One small spring has to serve two places in a robotic mower: it clicks the height knob into its steps, and it keeps the stop rocker at either end.

- Fixing, in both: one 2.9 mm screw into the flat end of a boss about 7 mm across.
- Knob: grooves of 4.2 mm radius, 0.8 mm deep and 9.2 mm long pass under the spring. The groove's middle is 36 mm from the screw, and its bottom 5.3 mm beyond the boss's face. The groove must not slip under a sideways force of 4 N.
- Rocker: a ridge of 1.2 mm crest radius passes at the same distance and lifts the spring by 0.8 mm.

Both sit in damp air, and one is reached by rain. The spring must keep its force for thousands of clicks. With two in each mower, we need 40,000 a year.

A leaf with a bent nose needs no guide and only one screw. I cut it from hard 301 strip, which resists rust and needs no hardening after forming. At 40,000 a year a multi-slide forms it in one stroke.

The strip is 8 mm wide, inside the 9.2 mm groove, and 0.8 mm thick. Its hole is 5 mm from the end. Two bends, 45 degrees down and 90 up, form a nose of 4 mm outside radius, centred 36 mm from the hole. It fits the 4.2 mm groove without rocking.

About 32.5 mm of the leaf is free beyond the boss, which gives 5.7 N/mm. The groove's edge leans 36 degrees, so holding 4 N sideways takes 4 / tan 36° = 5.5 N downward, or about 1 mm of preload. The nose already reaches 0.2 mm past the bottom of the knob's groove; the rest is added as extra set in forming. With the 0.8 mm lift the stress is about 390 MPa, far below what hard 301 stands.

CAD program (build123d, mm):

```python
"""Detent spring. The origin is at the strip's end beside the hole, on the underside; the top, z = 0.8, lies on the boss's face, and the nose points down. The extra set is not drawn."""

import math
from build123d import *

SUB = Mode.SUBTRACT
DRAFT = 1.0
SMALL_CLEAR = 3.3


def slope(height, angle=DRAFT):
    return abs(height) * math.tan(math.radians(angle))


def peg(place, root, tip, d, draft=DRAFT):
    """A drafted boss or core pin, d across at its tip."""
    plane = Plane((*place[:2], root), z_dir=(0, 0, tip - root))
    return Solid.make_cone(d / 2 + slope(tip - root, draft), d / 2, abs(tip - root), plane) if draft else Solid.make_cylinder(d / 2, abs(tip - root), plane)


def pin(place, root, tip, d):
    return peg(place, root, tip, d, 0)


def bent_strip(legs, bends, thick, radius):
    """The side view (x, z) of a strip that starts along +x with its underside on z = 0; a positive bend goes up."""
    under, over, at, heading = [], [], Vector(0, 0, 0), 0.0

    def up(angle):
        return Vector(-math.sin(angle), 0, math.cos(angle))
    for leg, bend in zip(legs, [*bends, 0]):
        end = at + Vector(math.cos(heading), 0, math.sin(heading)) * leg
        under.append(Edge.make_line(at, end))
        over.append(Edge.make_line(at + up(heading) * thick, end + up(heading) * thick))
        at = end
        if bend:
            reach, turn = radius + thick if bend > 0 else -radius, math.radians(bend)
            centre = at + up(heading) * reach
            for side, r in ((under, reach), (over, reach - thick)):
                side.append(Edge.make_three_point_arc(*[centre - up(heading + turn * f) * r for f in (0, 0.5, 1)]))
            at, heading = under[-1] @ 1, heading + turn
    return Face(Wire([*under, Edge.make_line(at, over[-1] @ 1), *over, Edge.make_line(over[0] @ 0, under[0] @ 0)]))


STRIP_HOLE = 5
DETENT = dict(legs=(33.3, 3.7, 3.5), bends=(-45, 90), thick=0.8, radius=3.2)
DETENT_WIDE = 8
shape = DETENT
width = DETENT_WIDE

with BuildPart() as part:
    extrude(bent_strip(**shape), width / 2, (0, 1, 0), both=True)
    add(pin((STRIP_HOLE, 0), 0, shape["thick"], SMALL_CLEAR), mode=SUB)

result = part.part
```
